- Turns the camera head of a pipe crawler about its long axis, endlessly, at about 30°/s.
- Peak torque at the head 1.1 N m; greased, in dry gas.
- Distances run rearward from the rear face of the head's front bearing.
- Spindle: 20 mm, with a flat 8.8 mm from its centre. A circlip at 10 mm holds the gear against the bearing's inner ring, 23.8 mm outside.
- Pinion: module 0.6, 17 teeth, 20°, centre 33.9 mm away, from 5.5 to 10 mm.
- Housing: a wall at 4.5 mm with a 32 mm hole round the spindle; behind it, a round space of 30.5 mm radius.
- A fixed sensor 1.5 mm behind the gear, at 20.6 mm radius, must see a 4 × 2 mm magnet once a turn. At the home position it lies 29° from the middle of the flat, anticlockwise seen from the front.
- 200 a year.

Centres of 33.9 mm with a 17-tooth pinion leave 96 teeth, a ratio of 5.6. Over the tips that is 58.8 mm, 1.1 mm clear of the housing all round.

Loads are small: 1.1/0.0288 = 38 N at the teeth, or about 32 MPa on a 4.5 mm face. Brass C360 carries that, cuts cleanly at this fine module and needs no hardening, so the gear is turned and hobbed.

The teeth sit at the rear and a hub fills the remaining 5.5 mm to the bearing. The hub is 23.6 mm across, so it passes through the wall and presses only on the inner ring. The circlip then fixes the gear lengthwise without a screw.

The bore has a matching flat, which carries the torque and fixes the angle. That angle matters, because the magnet is glued into a pocket 2 mm deep in the rear face and marks the head's home position.

The part in CadQuery (millimetres):

```python
"""Roll gear. Origin on the axis in the gear's rear face, 10 mm behind the front bearing; z runs forward, toward that bearing.

ROLL_GEAR_AT and ROLL_BEARING count forward from a plane 18 mm behind the bearing; only their difference sets the gear's length.
"""

import math
import cadquery as cq

SIDES = (-1, 1)  # left, right
BEARINGS = {"6801": (12, 21, 5), "6001": (12, 28, 8), "6802": (15, 24, 5), "6002": (15, 32, 9), "6903": (17, 30, 7), "6804": (20, 32, 7)}
HOME_MAGNET = (4, 2)
FINE = 0.6
ROLL_TEETH = 96
FINE_FACE = 4.5
ROLL_GEAR_AT = 8
ROLL_BEARING = 18
ROLL_FLAT = 8.8
ROLL_HOME = (18, 10)


def flank(module, teeth, radius, backlash):
    """Half the angle of an involute tooth of 20 degrees at that radius."""
    pitch, angle = module * teeth / 2, math.radians(20)
    roll = math.acos(min(1, pitch * math.cos(angle) / radius))
    return (math.pi * module / 2 - backlash) / (2 * pitch) + math.tan(angle) - angle - math.tan(roll) + roll


def backlash(module):
    return 0.08 * module


def toothed(plane, module, teeth):
    """The outline of a spur gear with a tooth on +x, its flanks running from root to tip."""
    pitch = module * teeth / 2
    root, tip = pitch - 1.25 * module, pitch + module
    middle = (root + tip) / 2

    def spot(r, s, n):
        angle = n * math.tau / teeth + s * flank(module, teeth, r, backlash(module))
        return r * math.cos(angle), r * math.sin(angle)

    left, right = SIDES
    outline = cq.Workplane(plane).moveTo(*spot(root, left, 0))
    for k in range(teeth):
        if k:
            outline = outline.lineTo(*spot(root, left, k))
        outline = (
            outline.threePointArc(spot(middle, left, k), spot(tip, left, k))
            .lineTo(*spot(tip, right, k))
            .threePointArc(spot(middle, right, k), spot(root, right, k))
        )
    return outline.close()


def with_flat(plane, d, flat):
    """A round hole with a flat toward +x."""
    half = math.sqrt((d / 2) ** 2 - flat**2)
    return cq.Workplane(plane).moveTo(flat, half).threePointArc((-d / 2, 0), (flat, -half)).close()


gear = toothed("XY", FINE, ROLL_TEETH).extrude(FINE_FACE)
gear = gear.union(cq.Workplane("XY").circle(11.8).extrude(ROLL_BEARING - ROLL_GEAR_AT))
gear = gear.cut(with_flat("XY", BEARINGS["6804"][0] + 0.05, ROLL_FLAT + 0.02).extrude(ROLL_BEARING))
gear = gear.cut(cq.Workplane("XY").moveTo(*ROLL_HOME).circle((HOME_MAGNET[0] + 0.1) / 2).extrude(HOME_MAGNET[1]))

result = gear
```
